- Slows or stops the flow in a soft tube; worked with one hand, from outside the tube.
- Tube: 6.4 mm outside, 3.2 mm bore, so two walls make 3.2 mm. Its axis is the datum.
- Liquid pressure: 0.14 bar. Shut means no drip, also after several days.
- At least one setting between open and shut.
- Thumb force at most 45 N. Release with a finger of the same hand.
- It is threaded onto the tube's free end, can't come off later, and stays where it is put when open.
- Worked at room temperature, stored at -40 to +70 °C, gamma sterilised.
- 20,000 a year, assembled by hand, so the fewer pieces the better.

One polypropylene moulding does it all, since this plastic bends repeatedly without cracking at room temperature. It must be a grade stabilised for gamma: ordinary ones turn brittle from the dose, and go on doing so in storage, so that the root or the catch could snap. The strip is moulded open, 18 mm wide, and bent back on itself.

The 2.8 mm base and 2.2 mm arm are stiff; the root thins to 1.5 mm at its back and acts as the spring. A narrow, rounded ridge on the arm meets a 3 mm flat on the base, so they still face each other as the arm swings. A long cored ramp stiffens the base.

The arm's tip clicks under six teeth at 1.3 mm pitch on a leaning catch. The upper ones throttle, the fifth shuts and the sixth takes up creep. I estimate gaps of 2.5 and 2.2 mm there, under 0.8 of the two walls, at 33 and 37 N; both need testing.

The tube passes a 6.9 mm eye in the catch and a 6.2 mm high slot in the root, which grips it lightly. Four ribs stop the thumb from slipping.

The model, in build123d:

```python
"""Pinch clamp."""

from build123d import *

CLAMP_W, BASE_Y, BASE_T, BACK_T, ARM_T = 18, -8, 2.8, 1.5, 2.2  # base and arm are stiff, the back of the root is the spring
ROOT_X, ROOT_R, ARM_RISE, ARM_L = 7.5, 9.5, 20, 23.4
CATCH_X, CATCH_R, CATCH_LEAN, CATCH_L, CATCH_T, HEEL_T = -16.5, 4, 19, 20.5, 1.5, 2
RIDGE_GAP, RIDGE_TIP, RIDGE_FROM, RIDGE_TO = 6.2, 1, 4, 17.5
ANVIL_X, ANVIL_TOP, ANVIL_FROM, ANVIL_TO = 0.7, 3, -14, 6  # its long ramp stiffens the base
CORE_AT, CORE_L, CORE_H = (-1.5, -5.7), 9, 1.3
ROOT_HOLE_W, ROOT_HOLE_H = 10, 6.2  # a little closer than the tube, so that the open clamp stays where it is put
EYE_D = 6.9
TEETH, TOOTH_PITCH, TOOTH_H = 6, 1.3, 0.8
GRIP_RIBS, GRIP_PITCH = 4, 2.5
ARM_SHUT = 19
PLAY = 0.15
DRAFT = 0.6


def spot(frame, *point):
    return (frame * Pos(point)).position


def on(frame, *points):
    return [spot(frame, *p) for p in points]


ROOT = Vector(ROOT_X, BASE_Y + ROOT_R)
HEEL = Vector(CATCH_X, BASE_Y + CATCH_R)
ARM = Pos(ROOT) * Rot(Z=180 - ARM_RISE) * Pos(0, -ROOT_R)
CATCH = Pos(HEEL) * Rot(Z=90 - CATCH_LEAN) * Pos(0, CATCH_R)
ARM_PIVOT = ROOT + Vector(ROOT_R - BACK_T / 2, 0).rotate(Axis.Z, 15)
PAWL = (ARM_L, -0.7)

floor, jaw = BASE_Y + BASE_T, RIDGE_GAP / 2
shut = CATCH.inverse() * Pos(ARM_PIVOT) * Rot(Z=ARM_SHUT) * Pos(-ARM_PIVOT) * ARM
lowest = spot(shut, *PAWL).X + PLAY - TOOTH_PITCH  # the upper teeth throttle, the last but one shuts, the last takes up creep
teeth = [(lowest + k * TOOTH_PITCH, -CATCH_T - h) for k in range(TEETH) for h in (0, TOOTH_H)]
with BuildPart() as clamp:
    with BuildSketch() as side:
        with BuildLine():
            Line((CATCH_X, BASE_Y), (ROOT_X, BASE_Y))
            CenterArc(ROOT, ROOT_R, -90, 180 - ARM_RISE)
            Polyline(*on(ARM, (0, 0), (ARM_L - 2, 0), PAWL, (ARM_L, 0), (ARM_L - 2, ARM_T), (0, ARM_T)))
            ThreePointArc((ROOT_X, floor), ROOT + (ROOT_R - BACK_T, 0), spot(ARM, 0, ARM_T))
            Line((CATCH_X, floor), (ROOT_X, floor))
            TangentArc((CATCH_X, floor), spot(CATCH, 0, -HEEL_T), tangent=(-1, 0))
            Polyline(*on(CATCH, (0, -HEEL_T), (CATCH_L / 3, -CATCH_T), *teeth, (CATCH_L, -CATCH_T), (CATCH_L, 0.6), (CATCH_L - 1, 0.6), (CATCH_L - 2, 0), (0, 0)))
            CenterArc(HEEL, CATCH_R, -90, -90 - CATCH_LEAN)
        make_face()
        # Pinch ridges, both cored through
        Polygon((ANVIL_FROM, floor), (ANVIL_TO, floor), (ANVIL_X + ANVIL_TOP / 2, -jaw), (ANVIL_X - ANVIL_TOP / 2, -jaw), align=None)
        Polygon((-RIDGE_TIP / 2, jaw), (RIDGE_TIP / 2, jaw), *on(ARM, (RIDGE_FROM, ARM_T), (RIDGE_TO, ARM_T)), align=None)
        Polygon((0, jaw + 3), *on(ARM, (RIDGE_FROM + 2, ARM_T), (RIDGE_TO - 2, ARM_T)), align=None, mode=Mode.SUBTRACT)
        fillet(side.vertices().filter_by_position(Axis.X, -ROOT_X, ROOT_X - 0.5), 0.4)
        with Locations(CORE_AT):
            SlotOverall(CORE_L, CORE_H, mode=Mode.SUBTRACT)
        with Locations(*on(ARM, *[(ARM_L - 4 - k * GRIP_PITCH, 0.5) for k in range(GRIP_RIBS)])):
            Circle(0.9)
    extrude(amount=CLAMP_W / 2, both=True, taper=DRAFT)
    with BuildSketch(Plane.YZ.offset(ROOT_X)):
        SlotOverall(ROOT_HOLE_W, ROOT_HOLE_H, rotation=90)
    extrude(amount=ROOT_R + 1, mode=Mode.SUBTRACT)
    with BuildSketch(Plane.YZ.offset(CATCH_X + CATCH_R)):
        Circle(EYE_D / 2)
    extrude(amount=-2 * CATCH_R - 1, mode=Mode.SUBTRACT)

result = clamp.part
```
